In a drone's camera gimbal, this bracket hangs from the yaw motor and carries the roll motor. Datum: the yaw rotor's face on its axis, y aft, z up.

The yaw rotor is 13 mm across, with M1.6 holes 3.75 mm fore and aft. The roll motor, also 13 mm, sits on a plane at y = 16.1 facing forward, its axis at z = -19.0, with holes 3.75 mm above and below. Eighteen cores of 0.39 mm come down the yaw shaft and must reach the roll shaft from behind.

The camera's fork turns on the roll axis. Its back spans y = 6.9 to 9.1 and its top edge is 7 mm above the axis; stop it at 32 degrees each way. Stop yaw at 22 degrees on two fixed 3 mm posts, at 12 mm radius and 63.8 degrees either side of aft, which reach down to z = -1.7. A bulkhead stands at y = 22.

A careless hand may press 5 N on the camera, at y = -7.5. 60,000 a year.

The two motor faces are square to each other, so the arm is an elbow of 2.2 mm plate: under the yaw rotor, then down behind the roll motor. Both ends are rounded to the motors' 13 mm.

The width of 13 mm also sets the yaw stop. A side meets a post at 63.8 - asin(8 / 12) = 22 degrees. For roll, a 2.2 mm rib hangs over the fork's back to z = -6.7, where the tilting fork meets its edges at 32 degrees.

The cores pass aft through a 3 mm hole, 11 mm above the roll axis, and return through the motor's centre hole. The 3 mm hole above the motor is the weak section, and the draft thins the plate there from 2.2 mm at mid-width to 2.06 mm at the sides: 5 N x 24.7 mm = 124 N mm on a modulus of 7.3 mm³ gives 17 MPa. PC-ABS carries it.

It is injection moulded, parted down the middle of its width, with slides for the holes. With the 0.6 degree draft of the other faces, both motor seats would slope away from the middle, where the screws stand: each motor would sit on a ridge, with 0.07 mm of air at its edges, and could rock. So both seats are flat across the 13 mm, without draft; a polished mould releases 6.5 mm a side.

The model, in CadQuery:

```python
"""Yaw arm. An elbow from the yaw rotor's face, which is the origin, down behind the roll motor; the fork's back meets its rib as the roll stop."""

import math
import cadquery as cq

RIB_DRAFT = 0.6
CLEAR_M16 = 1.8
YAW_Y, YAW_Z = -50.0, 37.5
CAMERA_Y = -57.5
CAMERA_Z = 18.5
GM_H = 7.0
GM_HOLES = 3.75
GM_BORE = 2.6
YOKE_T = 2.2
YOKE_BACK = 14.4
EAR_R = 7.0
ROLL_Y = CAMERA_Y + YOKE_BACK + YOKE_T + GM_H  # the roll motor's mounting face
YAW_ARM_W, YAW_WIRE_Z = 13.0, 11.0
ROLL_RANGE = 30
OVERTRAVEL = 2

GM_SCREWS = [(0, GM_HOLES), (0, -GM_HOLES)]


def motor_holes(plane, depth):
    """The screw holes and the cable way of a gimbal motor's seat."""
    return (
        cq.Workplane(plane)
        .circle((GM_BORE + 0.4) / 2)
        .pushPoints(GM_SCREWS)
        .circle(CLEAR_M16 / 2)
        .extrude(depth)
    )


def end_cutter(plane, side, z0, z1):
    """The waste around the half-round end of the arm, on one side of a seat's centre."""
    base = cq.Workplane(plane).workplane(offset=z0)
    waste = base.center(0, side * (r + 1) / 2).rect(2 * r + 2, r + 1).extrude(z1 - z0)
    keep = cq.Workplane(plane).workplane(offset=z0).circle(r + 0.005).extrude(z1 - z0)
    return waste.cut(keep)


YAW_SEAT = cq.Plane.XY()
ROLL_SEAT = cq.Plane((0, ROLL_Y - YAW_Y, CAMERA_Z - YAW_Z), (1, 0, 0), (0, 1, 0))

back, low, r = ROLL_Y - YAW_Y, CAMERA_Z - YAW_Z, YAW_ARM_W / 2
turn, fork = math.radians(ROLL_RANGE + OVERTRAVEL), CAMERA_Y + YOKE_BACK - YAW_Y
stop = low + (EAR_R + r * math.sin(turn)) / math.cos(turn)
rib_r, inner_r = 0.5, 2.5
outer_r = inner_r + YOKE_T
rib_y0, rib_y1 = fork - 0.5, fork + YOKE_T - 0.5

elbow = (
    cq.Workplane("YZ")
    .moveTo(-r, 0)
    .lineTo(-r, -YOKE_T)
    # the rib
    .lineTo(rib_y0 - rib_r, -YOKE_T)
    .tangentArcPoint((rib_r, -rib_r))
    .lineTo(rib_y0, stop + rib_r)
    .tangentArcPoint((rib_r, -rib_r))
    .lineTo(rib_y1 - rib_r, stop)
    .tangentArcPoint((rib_r, rib_r))
    .lineTo(rib_y1, -YOKE_T - rib_r)
    .tangentArcPoint((rib_r, rib_r))
    # the bend and the roll motor's plate
    .lineTo(back - inner_r, -YOKE_T)
    .tangentArcPoint((inner_r, -inner_r))
    .lineTo(back, low - r)
    .lineTo(back + YOKE_T, low - r)
    .lineTo(back + YOKE_T, -outer_r)
    .tangentArcPoint((-outer_r, outer_r))
    .close()
    .extrude(r, taper=RIB_DRAFT)
    .mirror("YZ", union=True)
)

# the motor seats are flat, without draft
piece = elbow.union(cq.Workplane(YAW_SEAT).rect(2 * r, 2 * r).extrude(-YOKE_T / 2))
piece = piece.union(cq.Workplane(ROLL_SEAT).rect(2 * r, 2 * r).extrude(YOKE_T / 2))

piece = piece.cut(end_cutter(YAW_SEAT, -1, -4, 1))
piece = piece.cut(end_cutter(ROLL_SEAT, 1, -1, 4))

piece = piece.cut(motor_holes(YAW_SEAT, -YOKE_T)).cut(motor_holes(ROLL_SEAT, YOKE_T))
piece = piece.cut(
    cq.Workplane(ROLL_SEAT).center(0, -YAW_WIRE_Z).circle((GM_BORE + 0.4) / 2).extrude(YOKE_T)
)

result = piece
```
